In a gripper, a piston rod drives a sliding jaw through an upright plate with a round eye. This bush joins the two without letting the jaw's guide play bend the rod.

- Datum: the plate's outer face. The plate is 12 mm thick, its eye 13.5 mm.
- On the far side lies a washer, 24 × 8.4 × 2 mm, and behind it the 16 mm rod end with an M8 thread.
- An M8 × 30 screw comes from outside, through bush and washer, into the rod; its head is 13 mm across.
- Pull 1,576 N in normal closing; push up to 2,262 N.
- The rod must stay free by at least 0.5 mm sideways all round, with 0.1 to 0.3 mm of end float.
- Greased, indoors. 400 a year.

The screw must be fully tight while the plate stays loose. So the screw clamps only this bush against washer and rod, and the plate floats between the bush's head and the washer.

The shank is 12.2 mm long in a 12 mm plate, which gives 0.2 mm of end float. Its 12 mm diameter in the 13.5 mm eye leaves 0.75 mm each side. Shank and shoulder are turned in one chucking, because together they set the float.

An 8.4 mm bore leaves a wall of 1.8 mm, or 58 mm². An M8 screw tightened to about 16 kN puts 280 MPa on it, so the bush is tempered 42CrMo4.

The fillet under an M8 head may be up to 9.2 mm across, 0.8 mm more than the bore, and on a square edge would keep the head from seating flat. So the bore's edge under the screw's head has a 0.5 mm chamfer, which opens it to 9.4 mm.

The head is 21 mm across and 4 mm thick. It covers the eye even when the bush lies fully to one side, and spreads the closing pull over about 180 mm²: 9 MPa.

The part in build123d (millimetres):

```python
"""Coupling bush. z runs from the head's outer face toward the rod; the plate's outer face lies at z = 4."""

from build123d import *

LEAD_IN = 0.3
DRIVER_T = 12
COUPLING_D, COUPLING_HEAD_D, COUPLING_HEAD_T, COUPLING_WASHER = 12, 21, 4, (24, 8.4, 2)  # the washer is ISO 7093
FLOAT_END = 0.2
COUPLING_L = DRIVER_T + FLOAT_END + COUPLING_HEAD_T


def barrel(d, z0, z1, start=LEAD_IN, end=LEAD_IN):
    """One diameter from z0 to z1, with a chamfer at either end; a negative chamfer opens a bore."""
    return [*([(d - 2 * start, z0)] if start else []), (d, z0 + abs(start)), (d, z1 - abs(end)), *([(d - 2 * end, z1)] if end else [])]


COUPLING_OUTSIDE = [*barrel(COUPLING_HEAD_D, 0, COUPLING_HEAD_T), *barrel(COUPLING_D, COUPLING_HEAD_T, COUPLING_L, 0)]
COUPLING_INSIDE = barrel(COUPLING_WASHER[1], 0, COUPLING_L, -0.5, 0)  # the chamfer clears the fillet under the screw's head


def outline(corners, plane=Plane.XY):
    """A sketch through corners (x, y), each rounded by its third number."""
    with BuildSketch(plane) as sketch:
        with BuildLine():
            Polyline([c[:2] for c in corners], close=True)
        make_face()
        for corner in corners:
            if len(corner) > 2 and corner[2]:
                fillet(sketch.vertices().sort_by_distance((*corner[:2], 0))[0], corner[2])
    return sketch.sketch


def turned(outside, inside=()):
    """Revolves a profile about z."""
    inside = inside or [(0, outside[0][1]), (0, outside[-1][1])]
    revolve(outline([(d / 2, z) for d, z in [*outside, *reversed(inside)]], Plane.XZ), Axis.Z)


with BuildPart() as bush:
    turned(COUPLING_OUTSIDE, COUPLING_INSIDE)

result = bush.part
```
